Two upright 10 mm steel cheeks on a turntable carry a 130 kg spray head between them. This part ties the cheeks together at the rear. Heights are from the turntable's top.

- The cheeks' inner faces are 633 mm apart.
- The tilt pins are at height 455, 100 mm ahead of this part's foot. As it tilts, the head reaches down to 70 mm below their axis beside the cheeks. In the middle, the fan's hoses under it come down to 190 mm below the axis at this part, and its inlet rim to 212 mm close behind.
- The head floats sideways on its pins, so one cheek takes its whole side load: 3.8 kN at 3 g, in either direction.
- Four 13 mm hoses pass to the rear at heights of 130 to 146, within 50 mm of the middle.
- Spray from all sides. The water runs out through the lower corners of the front cross plate.
- 30 a year.

A low strip between the cheeks would leave them to bend over most of their height. A full wall would block the hoses and the head. I make the part a U from 8 mm S235: a sill 100 mm high, with an arm up each cheek to 385 mm.

The plate leans 10° toward the tilt axis. The arms so end 76 mm below the pins and close behind them, where the load arrives, yet outside the head's sweep.

Each arm is 140 mm wide at the sill and 25 mm at the tip. At the sill the side load gives 3,800 × 356 / 26,100 mm³ = 52 MPa. Higher up the arm narrows faster than the moment falls. There it relies on the cheek, which is welded along its edge and works as its flange. An 80 mm radius at each root keeps the corner from cracking.

It is one flat laser-cut piece, welded to both cheeks and the turntable.

The model, in build123d:

```python
"""Rear cross plate, drawn upright: z runs up the plate from its foot, x to the rear. It is welded in with a lean of 10 degrees toward -x."""

from build123d import *

CHEEK_Y = 316.5
CROSS_PLATE_T = 8
REAR_PLATE_SILL = 100
GUSSET_H, GUSSET_W, GUSSET_R = 385, (140, 25), (80, 10)  # its two arms brace the cheeks against the head's side load: height, widths and radii at root and tip


def outline(*corners):
    """A sketch through corners (x, y) or (x, y, radius)."""
    points = [c[:2] for c in corners]
    turn = sum(a[0] * b[1] - a[1] * b[0] for a, b in zip(points, points[1:] + points[:1]))
    with BuildSketch() as sketch:
        Polygon(*(points if turn > 0 else points[::-1]), align=None)
        for corner in corners:
            if len(corner) > 2 and corner[2]:
                fillet(sketch.vertices().sort_by_distance((*corner[:2], 0))[0], corner[2])
    return sketch.sketch


(root, tip), (root_r, tip_r) = GUSSET_W, GUSSET_R
half = [(CHEEK_Y, 0, 0), (CHEEK_Y, GUSSET_H, 0), (CHEEK_Y - tip, GUSSET_H, tip_r), (CHEEK_Y - root, REAR_PLATE_SILL, root_r)]
with BuildPart() as plate:
    extrude(Plane.YZ * outline(*half, *[(-y, z, r) for y, z, r in half[::-1]]), CROSS_PLATE_T)

result = plate.part
```
